- Friction disc for each wheel of a 1,300 kg driverless vehicle with a top speed of 1.37 m/s.
- It sits on a hub: pilot 62 across, seat 86 across, four M6 threads on a 73 circle.
- A floating caliper presses its pads at a radius of 79, with a 32 mm piston. Its slot is 4.6 wide and reaches out to a radius of 97.
- Braking torque: 270 N m.
- The vehicle stands for days on wet, salted floors, and must then brake evenly at once.
- Four on each vehicle: 800 a year.

Rust after standing matters more here than heat. One stop from full speed frees 0.5 × 1,300 × 1.37² = 1,220 J, or 305 J to a disc. A disc of about 0.73 kg warms by less than 1 K, so it needs no vents and can be thin.

- Material: 420 stainless, which resists rust and can be hardened, here to 38 HRC for wear.
- Process: laser-cut flat, drilled, tumbled, hardened, then ground on both faces, since hardening can warp it.
- 190 across covers the piston's track, from radius 63 to 95, and stays 2 inside the caliper's slot.
- 3.8 thick leaves 0.4 on each side in the slot.
- The bore of 62.3 centres on the hub. Each of the four screws takes 270 / (4 × 0.0365) = 1.85 kN, which bears on the disc with 81 MPa.
- Twelve 7 mm holes lie on the pads' middle radius.

The model, in build123d:

```python
"""Brake disc."""

import math
from build123d import *

DISC_D = 190
DISC_T = 3.8
PISTON_R = 79
DISC_PCD = 73
CUT = Mode.SUBTRACT


def ring(count, d, start=0):
    return [(d / 2 * math.cos(math.radians(start + 360 * k / count)), d / 2 * math.sin(math.radians(start + 360 * k / count))) for k in range(count)]


def boss(plane, d, depth, centres=((0, 0),), mode=Mode.ADD):
    """Circles, extruded from a plane."""
    with BuildSketch(plane) as sketch:
        with Locations(*centres):
            Circle(d / 2)
    extrude(sketch.sketch, abs(depth), dir=plane.z_dir * math.copysign(1, depth), mode=mode)


def holes(plane, d, depth, centres=((0, 0),)):
    boss(plane, d, depth, centres, CUT)


with BuildPart() as disc:
    boss(Plane.XY, DISC_D, DISC_T)
    holes(Plane.XY, 62.3, DISC_T)
    holes(Plane.XY, 6.4, DISC_T, ring(4, DISC_PCD))
    holes(Plane.XY, 7, DISC_T, ring(12, 2 * PISTON_R, 15))

result = disc.part
```
